An underwater arm's elbow shaft must swing the forearm and let it roll. This part joins the two. Datum: elbow axis; the forearm's axis crosses at right angles 39.5 mm away.

- Upper arm: 30 mm wide; its corners reach 26 mm from the elbow axis.
- Shaft ends, 15.4 mm to each side: tongues 6.92 wide and 2 high, 30° off the line to the forearm, rising towards the forearm's side. Left: three M3 threads on a 14.5 mm circle, one of them in the tongue's lower end. Right: a central M4.
- Upper arm's left face: stop groove at 18 mm radius for an M6 stop screw, which stands on the line to the forearm.
- Forearm spindle, which comes from below; heights count from 12 mm under the elbow axis: 11.94 mm diameter up to 6.3 mm, tapering to 9.94 at 9 mm, up to 24 mm. It has an 8.5 mm waist, 3 wide, at 19 mm and a flat at 14.5 mm, facing away from the elbow. A 2 mm pin at 9.5 mm radius, on that same side at mid-roll, must stop the roll at ±90°.
- Torque 6.5 N m. Water. 10 a year.

The part is a fork with a block behind it, milled from aluminium. The cheeks stand 31 mm apart, 0.5 mm clear of the upper arm on each side, and the throat lies 26.5 mm from the axis, just beyond the corners that sweep past.

Screws alone would work loose under a torque that reverses. Each 4.5 mm cheek therefore has a slot inside, 7 mm wide and 2 mm deep, that takes the shaft's tongue; its flanks bear under 60 MPa at 6.5 N m. The slots are open at the rim, so the fork slides on. Countersunk screws then only hold it there. A threaded hole in the left cheek takes the stop screw.

The block is 24 mm high, with a stepped bore for the spindle. Two M3 screws cross the bore beside the spindle's waist and lock it lengthwise; an M4 set screw bears on the flat. An arc groove in the lower face, 1.5 mm deep, stops the roll pin.

The model, in CadQuery:

```python
"""Elbow yoke."""

import math
import cadquery as cq

PITCH = {2: 0.4, 2.5: 0.45, 3: 0.5, 4: 0.7, 5: 0.8, 6: 1}  # ISO 261 coarse
CLEARANCE = {2: 2.4, 2.5: 2.9, 3: 3.4, 4: 4.5}  # ISO 273 medium
SINK = 2.24  # ISO 10642 head, in screw diameters
RUN = 0.04
SIDES = (-1, 1)


def polar(radius, angle):
    return radius * math.cos(math.radians(angle)), radius * math.sin(math.radians(angle))


STOP_DEPTH = 1.5
LINK_SIDE = 15
HEAD_D = 20
CROSS_D = 15
TONGUE_W = 7
TONGUE_H = 2
SLOT_RUN_OUT = 6
FORK_IN, FORK_OUT, THROAT, FORK_STEP, FORK_PCD, FORK_ANGLES, STOP_R = 15.5, 20, 26.5, 31, 14.5, (0, 120, 240), 18
STEP_BEVEL = 2
STOP_THREAD = 6
BLOCK_OUT, BLOCK_H, CHEEK_R, FOREARM_X, ELBOW_CLOCK = 52, 12, 15.5, -39.5, -30
CROSS_SCREW_Z, CROSS_SCREW_OFF, BLOCK_SET_Z, BLOCK_BEVEL, ROLL_STOP_R = 7, 5.8, 2.5, 1, 9.5
SPINDLE_D = 10
ROLL_D = 12
ROLL_CONE = (3, 5.7)


def stop_groove(radius, pin):
    """A half-circle groove whose ends meet the pin just past the given angles."""
    r = (pin + 0.6) / 2
    return (
        cq.Workplane("XY", origin=(FOREARM_X, 0, -BLOCK_H))
        .moveTo(0, radius + r)
        .threePointArc((-radius - r, 0), (0, -radius - r))
        .threePointArc((r, -radius), (0, r - radius))
        .threePointArc((r - radius, 0), (0, radius - r))
        .threePointArc((r, radius), (0, radius + r))
        .close()
        .extrude(STOP_DEPTH)
    )


def fork_slot(s, clock):
    """A slot inside each cheek, open at the rim: it centres the fork on the cross shaft's tongue and takes the torque. The screws only keep it there."""
    y = s * (FORK_IN + TONGUE_H - SLOT_RUN_OUT)
    start = -TONGUE_D[s] / 2
    return (
        cq.Workplane("XY")
        .center((start + THROAT) / 2, y)
        .slot2D(THROAT - start + 2 * SLOT_RUN_OUT, 2 * SLOT_RUN_OUT)
        .extrude(TONGUE_W / 2, both=True)
        .rotate((0, 0, 0), (0, 1, 0), -clock)
    )


def tapped_blind(d, depth):
    """A blind tapped hole along +y, with its tapping drill."""
    r = (d - PITCH[d]) / 2
    deep = depth + 2 * PITCH[d]  # how deep the tapping drill goes, to its full diameter
    point = deep + r * math.tan(math.radians(20))
    return (
        cq.Workplane("XY")
        .polyline([(0, 0), (d / 2, 0), (d / 2, depth), (r, depth), (r, deep), (0, point)])
        .close()
        .revolve(360, (0, 0, 0), (0, 1, 0))
    )


CROSS_EDGE = 0.6
TONGUE_D = {s: d - RUN - 2 * CROSS_EDGE for s, d in zip(SIDES, (HEAD_D, CROSS_D))}
ROLL_SEAT = BLOCK_H - ROLL_CONE[0] + 0.5


def make_elbow_yoke():
    block = cq.Workplane("XY").box(BLOCK_OUT - THROAT, 2 * LINK_SIDE, 2 * BLOCK_H).translate((-(BLOCK_OUT + THROAT) / 2, 0, 0))
    x, z = polar(CHEEK_R, 97)
    cheeks = (
        cq.Workplane("XZ")
        .moveTo(1 - FORK_STEP, -BLOCK_H)
        .lineTo(x, -z)
        .threePointArc((CHEEK_R, 0), (x, z))
        .lineTo(1 - FORK_STEP, BLOCK_H)
        .close()
        .extrude(FORK_OUT, both=True)
    )
    throat = cq.Workplane("XY").box(2 * THROAT, 2 * FORK_IN, 4 * CHEEK_R)
    yoke = block.union(cheeks).cut(throat)
    yoke = yoke.edges("|Z").edges(">Y or <Y").chamfer(STEP_BEVEL)
    yoke = yoke.edges("|Z").edges("<X").chamfer(BLOCK_BEVEL)
    for s in SIDES:
        yoke = yoke.cut(fork_slot(s, ELBOW_CLOCK))
    yoke = yoke.cut(stop_groove(ROLL_STOP_R, 2))

    # Three screws into the cross shaft's head, one into its far end, and the stop screw.
    cheek = FORK_OUT - FORK_IN
    yoke = (
        yoke.copyWorkplane(cq.Workplane("XZ", origin=(0, -FORK_OUT, 0)))
        .pushPoints([polar(FORK_PCD / 2, ELBOW_CLOCK + a) for a in FORK_ANGLES])
        .cskHole(CLEARANCE[3], SINK * 3, 90, cheek)
        .copyWorkplane(cq.Workplane("XZ", origin=(0, -FORK_OUT, 0)))
        .pushPoints([(-STOP_R, 0)])
        .hole(STOP_THREAD, cheek)
        .copyWorkplane(cq.Workplane("ZX", origin=(0, FORK_OUT, 0)))
        .pushPoints([(0, 0)])
        .cskHole(CLEARANCE[4], SINK * 4, 90, cheek)
    )

    # Roll bore and spindle bore
    seat = ROLL_SEAT - BLOCK_H
    bore = (
        cq.Workplane("XZ", origin=(FOREARM_X, 0, 0))
        .polyline([
            (0, -BLOCK_H),
            (ROLL_D / 2 + 0.3, -BLOCK_H),
            (ROLL_D / 2, 0.3 - BLOCK_H),
            (ROLL_D / 2, seat),
            (SPINDLE_D / 2 + 0.3, seat),
            (SPINDLE_D / 2, seat + 0.3),
            (SPINDLE_D / 2, BLOCK_H),
            (0, BLOCK_H),
        ])
        .close()
        .revolve(360, (0, 0, 0), (0, 1, 0))
    )
    yoke = yoke.cut(bore)

    # Cross screws
    yoke = (
        yoke.copyWorkplane(cq.Workplane("XZ", origin=(0, -LINK_SIDE, 0)))
        .pushPoints([(FOREARM_X + s * CROSS_SCREW_OFF, CROSS_SCREW_Z) for s in SIDES])
        .cskHole(CLEARANCE[3], SINK * 3, 90, LINK_SIDE + 4)
    )
    for s in SIDES:
        yoke = yoke.cut(tapped_blind(3, 6.8).translate((FOREARM_X + s * CROSS_SCREW_OFF, 4, CROSS_SCREW_Z)))

    # Set screw
    return yoke.cut(cq.Workplane("YZ", origin=(-BLOCK_OUT, 0, BLOCK_SET_Z)).circle(4 / 2).extrude(8.5))


result = make_elbow_yoke()
```
